We need a petrol tank for a spraying drone, 100 a year, to hold 8 L. It stands on a flat cradle floor, the datum, between two rubber pads 258 mm apart, and two 25 mm straps hold it down. The spray tank is on its inner side. Its outer side is open between two legs 290 mm apart, and people fill it from there. The frame's underside is 368 mm above the floor. The pickup is a dip tube 300 mm long, pushed into a rubber bush for a 12 mm hole. The filler takes a bought neck of 58 mm outside and 40 mm bore, welded on, and its screw cap is vented, so that air comes in as the engine draws petrol. Petrol must not be able to leak from below, and no air may stay trapped during filling.

A hollow body with a bent spout, 100 times a year, suits rotational moulding: one cheap tool and no seam. HDPE bears petrol and takes the welded neck.

The body is 258 mm long to fill the space between the pads, 308 mm high and 108 mm deep. With 3 mm walls it holds 10.2 × 25.2 × 30.2 cm = 7.8 L, and the spout brings it just past 8 L. The height leaves the dip tube's end 5 mm above the floor.

The spout leaves the outer side rising at 15° and bends to 65°, so the mouth faces the person who fills. At its root it flares from 58 to 80 mm and meets the roof, which lets the last air out.

Only two holes are cut, the mouth and the pickup's hole in the roof. The body's edges are rounded by 10 mm, over which the straps run smoothly.

The part in CadQuery (millimetres):

```python
"""Fuel tank, in the drone's own coordinates: the cradle's floor is at z = 518, x points outward, and y = 0 is midway between the pads."""

import math
import cadquery as cq


def polar(radius, degrees):
    a = math.radians(degrees)
    return (radius * math.cos(a), radius * math.sin(a))


def along(at, way, distance):
    return tuple(a + w * distance for a, w in zip(at, way))


FUEL_WALL = 3
FUEL_X, FUEL_Z, FUEL_HALF, FUEL_R = (241, 349), (518, 826), 129, 10
SPOUT_FROM, SPOUT_D, SPOUT_RUN, SPOUT_BEND, SPOUT_TIP, SPOUT_ANGLES, SPOUT_MOUTH = (329, 782), 58, 115, 50, 14, (15, 65), 40
SPOUT_ROOT_D = 80  # the spout flares up to the roof, so the air leaves through it as the tank fills
SPOUT_R = 4
FUEL_PICKUP, FUEL_PICKUP_D, FUEL_PICKUP_DEPTH = (270, -60, FUEL_Z[1]), 12, 6

SPOUT_KNEE = along(SPOUT_FROM, polar(1, SPOUT_ANGLES[0]), SPOUT_RUN)
SPOUT_CENTRE = along(SPOUT_KNEE, polar(1, SPOUT_ANGLES[0] + 90), SPOUT_BEND)
SPOUT_END = along(along(SPOUT_CENTRE, polar(1, SPOUT_ANGLES[1] - 90), SPOUT_BEND), polar(1, SPOUT_ANGLES[1]), SPOUT_TIP)


def upright(point):
    return cq.Vector(point[0], 0, point[1])


SPOUT = cq.Plane(origin=upright(SPOUT_END), xDir=(0, 1, 0), normal=upright(polar(1, SPOUT_ANGLES[1])))


def pillow(inset):
    """A box with every edge rounded."""
    middle = (sum(FUEL_X) / 2, 0, sum(FUEL_Z) / 2)
    return (
        cq.Workplane("XY", origin=middle)
        .box(FUEL_X[1] - FUEL_X[0] - 2 * inset, 2 * (FUEL_HALF - inset), FUEL_Z[1] - FUEL_Z[0] - 2 * inset)
        .edges()
        .fillet(FUEL_R - inset)
    )


def fuel_tank_shape(inset):
    way, r = upright(polar(1, SPOUT_ANGLES[0])), SPOUT_D / 2 - inset
    flare = cq.Solid.makeCone(SPOUT_ROOT_D / 2 - inset, r, SPOUT_RUN, upright(SPOUT_FROM), way)
    knee = cq.Plane(origin=upright(SPOUT_KNEE), xDir=upright(polar(1, SPOUT_ANGLES[0] + 90)), normal=way)
    bend = (
        cq.Workplane(knee)
        .circle(r)
        .revolve(SPOUT_ANGLES[1] - SPOUT_ANGLES[0], (SPOUT_BEND, 0, 0), (SPOUT_BEND, 1, 0))
    )
    neck = cq.Solid.makeCylinder(r, SPOUT_TIP - inset, SPOUT.toWorldCoords((0, 0, -SPOUT_TIP)), SPOUT.zDir)
    tank = pillow(inset).union(flare).union(bend).union(neck)

    rim = SPOUT.toWorldCoords((0, 0, -inset)).toTuple()
    tank = tank.edges(cq.selectors.NearestToPointSelector(rim)).fillet(SPOUT_R - inset)

    # Rounds the corner where the spout leaves the wall.
    wall = FUEL_X[1] - inset
    return (
        tank.edges()
        .filter(lambda e: e.geomType() != "LINE" and abs(e.Center().x - wall) < 1e-3)
        .fillet(1 + inset)
    )


pickup_hole = cq.Workplane("XY", origin=FUEL_PICKUP).circle(FUEL_PICKUP_D / 2).extrude(-FUEL_PICKUP_DEPTH)
spout_hole = cq.Workplane(SPOUT).circle(SPOUT_MOUTH / 2).extrude(-2 * FUEL_WALL)

result = fuel_tank_shape(0).cut(fuel_tank_shape(FUEL_WALL)).cut(pickup_hole).cut(spout_hole)
```
